We need a cross wall inside the upper pedestal of a welding positioner. It holds up the top plate close to the slewing ring that carries the machine's turning head.

Datum: middle of the wall's lower edge, x across, z up.
- Side walls: inner faces at x = ±295 mm.
- Flange below at z = 0; underside of the top plate at z = 414 mm. Both are steel, like the side walls.
- The index drive's round body comes within 33 mm of the wall's mid-plane on one side.
- A battery box, 60 × 120 mm, hangs on that same side by two M6 screws at x = −215, z = 94 and 194 mm. Its brim is 4 mm thick.

Take 45 kN pressing down on the upper edge as the worst case. The room is dry and vented, with some dust. Keep the mass down where the load allows. 60 a year.

The wall must fill a 590 × 414 mm space and carry 45 kN in compression. A flat plate welded on all four edges does that, so I cut it by laser from 20 mm S235, which welds readily to the neighbouring walls. Half the thickness is 10 mm, which leaves 23 mm to the drive.

The middle can go. A 260 × 240 mm window removes about 9.5 kg and leaves 165 mm of plate on each side and 87 mm above and below. Beside the window, less one M6 hole, the stress is 45,000 / (324 × 20) = 6.9 MPa, far below yield. Its corners have a 50 mm radius, so that the load flows round them without a sharp notch.

The battery box's two M6 threads go straight through the plate, 85 mm to the side of the window. They are drilled and tapped after welding, so that heat and spatter can't spoil them. Paint follows.

The model, in CadQuery:

```python
"""Upper bulkhead, drawn flat: x across, y up and the thickness along z. Its lower edge, the brief's z = 0, lies at y = -844."""

import cadquery as cq

PLATE = 25  # seats, drive faces and flanges
SKIM = 1  # taken off a plate where it seats
FLANGE = PLATE - SKIM
WALL = 20  # of pedestal and head
PEDESTAL_X = 315
SPLIT = -868  # the sloping joint between lower and upper pedestal
BULKHEAD_WINDOW = (260, 240)
TOP = -405  # upper face of the pedestal's top plate
UPPER_FOOT, UPPER_TOP = SPLIT + FLANGE, TOP - PLATE
BATTERY_AT = (-215, -700)
BATTERY_SCREWS = [(0, -50), (0, 50)]

middle = (0, (UPPER_FOOT + UPPER_TOP) / 2, 0)

window = (
    cq.Workplane("XY", origin=middle)
    .rect(*BULKHEAD_WINDOW)
    .extrude(WALL)
    .edges("|Z")
    .fillet(50)
)

result = (
    cq.Workplane("XY", origin=middle)
    .rect(2 * (PEDESTAL_X - WALL), UPPER_TOP - UPPER_FOOT)
    .extrude(WALL)
    .cut(window)
    .faces(">Z")
    .workplane(origin=(0, 0, 0))
    .pushPoints([(BATTERY_AT[0] + x, BATTERY_AT[1] + y) for x, y in BATTERY_SCREWS])
    .hole(6)
)
```
